The nickel stamper of an optical disc mould lies on a cooled mirror. Sizes are in mm from the axis, with z 0 at the mirror's back. 40 a year.
- Stamper: 0.3 thick, 117 across, hole 35.42, at z 16. Vacuum from (40, 40) at the back holds it flat.
- Melt: 350 °C, 40 N/mm², over 80.5 across. Heat to remove: 365 W.
- Water: 6 l/min at 8 bar, through a back plate with 6 mm holes at (±8, -28), O-rings at radii 22 and 49, and a 35.8 bore.
- Outer ring: bore 150, up to z 12 at least.
- Stamper's outer holder: seats at z 12, centres on a 10° cone, 118 across at z 16; M5 screws at radius 67, on the axes.
- Inner holder: 35.396 across from z 4.5 up, play 0.004; 34.6 across below z 3, with a 3 mm air hole in its side at z 1. Air beside it must not get under the stamper.
- M6 × 40 screws from behind: radius 67, diagonals, heads seated at z -27.

The thin stamper takes the shape of whatever it lies on, so the face must stay flat and free of dents under 40 N/mm². Hardened 440C can be lapped and polished, and it is stainless for the water. The face gets titanium nitride.

Cooling is a groove milled in the back, 6.35 mm wide, in two rings at radii 27.5 and 37.5. It is 9 mm deep and leaves 7 mm of steel to the face. Over the groove that skin bends at about 40 × 6.35² / (2 × 7²) = 16 N/mm². The rib between the rings is 3.65 mm wide at the sides, and carries 40 × 10 / 3.65 = 110 N/mm² there. At the ports the inner ring runs out to radius 29.1 and the rib narrows to 2.03 mm, which carries 40 × 8.38 / 2.03 = 165 N/mm². Hardened 440C bears that easily. The groove's bottom corners are rounded.

The vacuum groove, 2 mm wide, lies at radius 56.6. That is outside the disc and 0.9 mm inside the stamper's rim.

A groove in the 35.4 mm bore, 38.7 across and from z 5 to 7.65, holds an O-ring of 2 mm cord, which keeps air from under the stamper. At the back of the bore the ring wouldn't seal: the inner holder is only 34.6 across there, which leaves the cord a gap of (38.7 - 34.6) / 2 = 2.05 mm, and the holder's air hole would open under the ring. In the groove the holder's 35.396 mm squeeze the cord to (38.7 - 35.396) / 2 = 1.65 mm, and the air hole, which ends at z 2.5, stays below it. The groove's two walls keep the ring in place when the holder is drawn out, and over 4 mm of steel part it from the water. The 12 mm rim takes all the screw threads, clear of the boss. But M6 × 40 screws would reach z 40 - 27 = 13, 1 mm past the rim, and keep the outer holder from seating. So the mirror is held by M6 × 35, which end at z 8 and still have 8 mm of thread; the mould's designer is asked to list that length. The model below is of the mirror alone.

CAD program (build123d, mm):

```python
"""Moving mirror."""

from math import cos, hypot, radians, sin, tan
from build123d import *

FRONT = (0, 0, 1)
REAR = (0, 0, -1)
TOP = (0, 1, 0)
BOTTOM = (0, -1, 0)
FAR = (1, 0, 0)
THREADS = {"M4": (4, 0.7, 3.3), "M5": (5, 0.8, 4.2), "M6": (6, 1, 5), "M8": (8, 1.25, 6.8), "M8x1": (8, 1, 7),
           "M10": (10, 1.5, 8.5), "M12": (12, 1.75, 10.2), "M16": (16, 2, 14), "M20x1.5": (20, 1.5, 18.5),
           "M30x1.5": (30, 1.5, 28.5), "R1/8": (9.73, 0.907, 8.8), "R1/4": (13.16, 1.337, 11.8), "R3/8": (16.66, 1.337, 15)}


class Holes:
    def __init__(self, name, side, places, d, depth, thread=None, tapped=0, cbore=None, csink=0, flat=False, reamed=False):
        self.name, self.side, self.places, self.d, self.depth = name, side, places, d, depth
        self.thread, self.tapped, self.cbore, self.csink = thread, tapped, cbore, csink
        self.flat, self.reamed = flat, reamed


class Turned:
    def __init__(self, outside, inside=(), grooves=(), sharp=()):
        self.outside, self.inside, self.grooves, self.sharp = outside, inside, grooves, sharp


def polar(radius, angle):
    return radius * cos(radians(angle)), radius * sin(radians(angle))


def level(points, z):
    return [(u, v, z) for u, v in points]


def tapped(name, side, places, thread, length, **more):
    _, pitch, core = THREADS[thread]
    return Holes(name, side, places, core, round(length + 2.5 * pitch), thread, length, **more)


HALF = 95
TAPER_SLOPE = 2 * tan(radians(10))
MIRROR_D = 150
MIRROR_T = 16
MIRROR_RIM = 12
BOSS_D = 118
CENTRE_D = 35.4
EDGE = 0.4
ROOT = 0.5
SNUG = 0.004
RISER_U = 8
WATER_V = -28
VACUUM_PORT = (40, HALF, 96)
WATER_AT, VACUUM_AT = [(-RISER_U, WATER_V), (RISER_U, WATER_V)], (VACUUM_PORT[0], 40)
WATER_RINGS, WATER_WIDE, WATER_DEEP, WATER_ROOT = (27.5, 37.5), 6.35, 9, 0.76
VACUUM_R, VACUUM_WIDE, VACUUM_DEEP = hypot(*VACUUM_AT), 2, 0.5
SEAL_WIDE = 2.65
SEAL_Z = 5  # the inner holder has its full width from 4.5 up
MIRROR_SCREWS = [polar(67, a) for a in range(45, 360, 90)]
HOLDER_SCREWS = [polar(67, a) for a in range(0, 360, 90)]
SEAT_D = BOSS_D + (MIRROR_T - MIRROR_RIM) * TAPER_SLOPE
MOVING_MIRROR = Turned([(MIRROR_D - SNUG, MIRROR_RIM), (SEAT_D, MIRROR_T, BOSS_D)],
                       [(CENTRE_D, SEAL_Z), (38.7, SEAL_Z + SEAL_WIDE), (CENTRE_D, MIRROR_T)],
                       sharp=[MIRROR_T])  # the seal in its bore keeps release air from under the stamper
# The moving mirror's screws are M6 x 35, which end inside the rim
FIXED_MIRROR_HOLES = [tapped("mirror screws", REAR, level(MIRROR_SCREWS, 0), "M6", MIRROR_RIM + 2)]
MOVING_MIRROR_HOLES = FIXED_MIRROR_HOLES + [
    tapped("holder screws", REAR, level(HOLDER_SCREWS, 0), "M5", MIRROR_RIM + 2),
    Holes("vacuum hole", REAR, level([VACUUM_AT], 0), 1.5, MIRROR_T)]
DOWN = (Align.CENTER, Align.CENTER, Align.MAX)


def contour(steps):
    """Radius and z along a row of steps."""
    points, z = [], 0
    for d, end, *cone in steps:
        points += [(d / 2, z), ((cone[0] if cone else d) / 2, end)]
        z = end
    return list(dict.fromkeys(points))


def half_section(piece):
    """A turned piece as (radius, z, is a root). Square edges are chamfered and roots rounded, unless they stay sharp."""
    points = contour(piece.outside) + contour(piece.inside or [(0, piece.outside[-1][1])])[::-1]
    section = []
    for before, point, after in zip(points[-1:] + points, points, points[1:] + points[:1]):
        back, ahead = Vector(before) - point, Vector(after) - point
        eased = point[0] > 3 and point[1] not in piece.sharp and min(back.length, ahead.length) > 0.9
        turn = ahead.normalized().cross(back.normalized()).Z * eased
        if turn > 0.999:
            section += [(p.X, p.Y, False) for p in (way.normalized() * EDGE + point for way in (back, ahead))]
        else:
            section.append((*point, turn < -0.999))
    return section


def facing(point, side):
    """A place whose z points to that side and whose y points up, where it can."""
    across = FAR if side in (TOP, BOTTOM) else Vector(TOP).cross(Vector(side))
    return Plane(point, across, side).location


def drill(rows):
    """Cuts holes into the piece that is being built."""
    for hole in rows:
        with Locations(*[facing(point, hole.side) for point in hole.places]):
            Cylinder(hole.d / 2, hole.depth, align=DOWN, mode=Mode.SUBTRACT)
            if not hole.flat:
                with Locations((0, 0, -hole.depth)):
                    Cone(0, hole.d / 2, hole.d / 2 * tan(radians(20)), align=DOWN, mode=Mode.SUBTRACT)
            if hole.thread:
                Cylinder(THREADS[hole.thread][0] / 2, hole.tapped, align=DOWN, mode=Mode.SUBTRACT)
            if hole.cbore:
                Cylinder(hole.cbore[0] / 2, hole.cbore[1], align=DOWN, mode=Mode.SUBTRACT)
            if hole.csink:
                Cone(0, hole.csink / 2, hole.csink / 2, align=DOWN, mode=Mode.SUBTRACT)


def slot(rows):
    """Cuts slots and pockets into the piece that is being built."""
    for row in rows:
        for start, end in row.runs:
            run = Vector(end) - start
            with BuildSketch(Plane(run / 2 + start, run, row.side)) as pocket:
                RectangleRounded(run.length, row.width, row.radius)
            extrude(pocket.sketch, -row.depth, mode=Mode.SUBTRACT)


def turned(piece, holes=(), slots=()):
    section = half_section(piece)
    with BuildPart() as part:
        with BuildSketch(Plane.XZ) as profile:
            Polygon(*[(r, z) for r, z, _ in section], align=None)
            for r, z, root in section:
                if root:
                    fillet(profile.vertices().sort_by_distance((r, z))[0], ROOT)
            for d, z, width in piece.grooves:
                with Locations((d / 2, z)):
                    Rectangle(d, width, align=Align.MIN, mode=Mode.SUBTRACT)
        revolve(axis=Axis.Z)
        slot(slots)
        drill(holes)
    return part.part


def water_path():
    """A mirror's groove: up the inner ring from one port, back round the outer ring, and down to the other port."""
    (inner, outer), turn = WATER_RINGS, 18
    with BuildLine() as path:
        rise = ThreePointArc(WATER_AT[0], (-inner, 0), polar(inner, 90 + turn))
        bend = TangentArc(rise @ 1, polar(outer, 90 + turn), tangent=rise % 1)
        ThreePointArc(bend @ 1, (-outer, 0), (0, -outer))
        mirror(about=Plane.YZ)
    return path.wire()


def cooled_mirror(piece, holes):
    with BuildPart() as part:
        add(turned(piece, holes))
        with BuildSketch():
            make_face(water_path().offset_2d(WATER_WIDE / 2).edges())
        extrude(amount=WATER_DEEP, dir=FRONT, mode=Mode.SUBTRACT)
        fillet(part.edges(Select.LAST).filter_by_position(Axis.Z, WATER_DEEP - 0.01, WATER_DEEP + 0.01), WATER_ROOT)
    return part.part


with BuildPart() as part:
    add(cooled_mirror(MOVING_MIRROR, MOVING_MIRROR_HOLES))
    with BuildSketch(Plane.XY.offset(MIRROR_T)):  # vacuum groove under the stamper's rim
        Circle(VACUUM_R + VACUUM_WIDE / 2)
        Circle(VACUUM_R - VACUUM_WIDE / 2, mode=Mode.SUBTRACT)
    extrude(amount=-VACUUM_DEEP, mode=Mode.SUBTRACT)

result = part.part
```
